This cover closes the service opening in a robot arm's elbow, where cables fan out between two drives. It sits over a thin gasket on an oval rim, a superellipse of exponent 2.3, 204 mm long and 128 mm wide, round an opening of 178 x 102 mm. Eight M3 threads lie evenly spaced along an oval of 191 x 115 mm, starting on the long axis. Plugs and cable bends stand up to about 60 mm out of the rim's plane near the middle, and must not be touched. The cover carries no load beyond knocks, but it is in plain view and must be electrically bonded to the elbow. It is used indoors; 200 are made a year.

The cover has to span a large oval, clear 60 mm of cabling and survive knocks. Sheet metal would need a press tool for this shape. A sand casting in A356 needs only a pattern and a core, which suits 200 a year.

The dome rises 72 mm above a flange 4 mm thick and has a 4 mm wall, so it clears the cables in the middle. It tapers all the way up and draws from the sand without loose pieces. Its peak lies about 20 mm off centre along the oval.

The flange is as large as the rim. The dome's foot is 180 x 106 mm, which leaves 11 to 12 mm of flat outside it for the screws. They are countersunk, so nothing stands proud, and their bare countersinks bond the cover to the elbow. Only the sealing face is milled, and the holes are drilled in a jig.

CAD program (build123d, mm):

```python
"""Elbow cover."""

import math
from collections import namedtuple
from build123d import *

Egg = namedtuple("Egg", "top bottom half widest full_top full_bottom", defaults=(0, 2, 2))
Holes = namedtuple("Holes", "kind size plane spots depth sink", defaults=(0,))


def top(z):
    return Plane.XY.offset(z)


PITCH = {3: 0.5, 4: 0.7, 5: 0.8, 6: 1, 10: 1, 16: 1.5}  # M10 and M16 are fine threads
CLEARANCE, CLOSE = {3: 3.4, 4: 4.5, 5: 5.5, 10: 11}, {4: 4.3, 5: 5.3}  # ISO 273, medium and fine
COUNTERBORE = {3: 6, 4: 8, 5: 10, 10: 22}
LEAD_IN = 0.5
RIM_WIDTH = 13
COVER_FLANGE = 4
COVER_WALL = 4
SCALLOP_R = 16
SCALLOP_Y = -155
ELBOW_RIM = Egg(102, -102, 64, 0, 2.3, 2.3)
ELBOW_DOME = [(0, Egg(90, -90, 53, 0, 2.2, 2.2)), (18, Egg(83, -72, 51, 8, 2.1, 2.1)), (38, Egg(75, -51, 47, 15)),
    (56, Egg(62, -28, 38, 19)), (68, Egg(46, -6, 24, 21)), (72, Egg(31, 11, 9, 21))]
ELBOW_SCREWS = 8
UP = (Align.CENTER, Align.CENTER, Align.MIN)


def inset(shape, by):
    return shape._replace(top=shape.top - by, bottom=shape.bottom + by, half=shape.half - by)


def egg(plane, shape, count=24, draft=0):
    """The face of an oval in a plane; with draft its ends fall away to both sides of its axis."""
    points = []
    for k in range(count):
        s, c = math.sin(math.tau * k / count), math.cos(math.tau * k / count)
        reach, full = (shape.top - shape.widest, shape.full_top) if c > 0 else (shape.widest - shape.bottom, shape.full_bottom)
        r = (abs(s) ** full + abs(c) ** full) ** (-1 / full)
        reach -= abs(shape.half * r * s) * math.tan(math.radians(draft))
        points.append(plane.from_local_coords((-shape.half * r * s, shape.widest + reach * r * c)))
    return Face(Wire([Edge.make_spline(points, periodic=True, parameters=list(range(count + 1)))]))


def rim_spots(rim, count):
    """Evenly spaced screws along the middle of a rim."""
    line = egg(Plane.XY, inset(rim, RIM_WIDTH / 2)).outer_wire()
    return [(round(p.X, 2), round(p.Y, 2)) for p in (line.position_at(k / count) for k in range(count))]


def section(points):
    return Face(Wire.make_polygon([(r, 0, z) for r, z in points]))


def bore_section(mouth, steps, lead=LEAD_IN):
    """The half section of a stepped bore that goes down from z = mouth: steps (diameter, down to z), with a lead-in."""
    points = [(0, mouth), (steps[0][0] / 2 + lead, mouth)]
    for z, (d, end) in zip([mouth - lead] + [step[1] for step in steps], steps):
        points += [(d / 2, z), (d / 2, end)]
    return section(list(dict.fromkeys(points + [(0, steps[-1][1])])))


def hole_steps(holes):
    m, depth = holes.size, holes.depth
    if holes.kind == "tap":
        return [(m, -depth), (m - PITCH[m], -depth - 2 * PITCH[m])]
    if holes.kind == "ream":
        return [(m, -depth), (m - 0.2, -depth - 1)]
    if holes.kind == "bored":
        return [(COUNTERBORE[m], -holes.sink), (CLEARANCE[m], -depth)]
    if holes.kind == "close":
        return [(CLOSE[m], -depth)]
    return [(CLEARANCE[m] if holes.kind in ("clear", "sunk") else m, -depth)]


def places(holes, lift=0):
    return [holes.plane.location * Pos(x, y, lift) for x, y in holes.spots]


def drill(*patterns):
    """Cuts patterns of holes in the piece that is being built."""
    cutters = []
    for holes in patterns:
        lead = (2.24 * holes.size - CLEARANCE[holes.size]) / 2 if holes.kind == "sunk" else 0  # ISO 10642
        cutter = Solid.revolve(bore_section(0, hole_steps(holes), lead), 360, Axis.Z)
        cutters += [place * cutter for place in places(holes)]
    add(cutters, mode=Mode.SUBTRACT)


def dome_sections(rows, wall):
    """The outlines of a dome; inside, they lie a wall further in, square to the skin."""
    if not wall:
        return [egg(top(COVER_FLANGE + (h or -1)), shape) for h, shape in rows]
    sections = []
    for k, (h, shape) in enumerate(rows):
        (h0, a), (h1, b) = rows[max(k - 1, 0)], rows[min(k + 1, len(rows) - 1)]
        slope = math.atan2(a.half - b.half, h1 - h0)
        moved = [(wall - wall * math.sin(slope) * math.sin(s)) / math.cos(s) for s in (math.atan2(a.top - b.top, h1 - h0), math.atan2(b.bottom - a.bottom, h1 - h0), slope)]
        level = -1 if k == 0 else COVER_FLANGE + h - wall * math.sin(slope)
        sections.append(egg(top(level), shape._replace(top=shape.top - moved[0], bottom=shape.bottom + moved[1], half=shape.half - moved[2])))
    return sections


def cover_holes(rim, count):
    return Holes("sunk", 3, top(COVER_FLANGE), rim_spots(rim, count), COVER_FLANGE)


def dome(rows, wall, scallop):
    """The skin of a dome, or with a wall its hollow; a scallop, which this cover does without, gives room for a screw's key."""
    with BuildPart() as shape:
        loft(dome_sections(rows, wall))
        if scallop:
            with Locations((0, SCALLOP_Y, -2)):
                Cone(SCALLOP_R + wall, SCALLOP_R + wall + 2, 47, align=UP, mode=Mode.SUBTRACT)
    return shape.part


rim = ELBOW_RIM
rows = ELBOW_DOME
count = ELBOW_SCREWS
scallop = False

skin, room = dome(rows, 0, scallop), dome(rows, COVER_WALL, scallop)
with BuildPart() as cover:
    extrude(egg(Plane.XY, rim), COVER_FLANGE, dir=(0, 0, 1))
    add(skin)
    add(room, mode=Mode.SUBTRACT)
    drill(cover_holes(rim, count))

result = cover.part
```
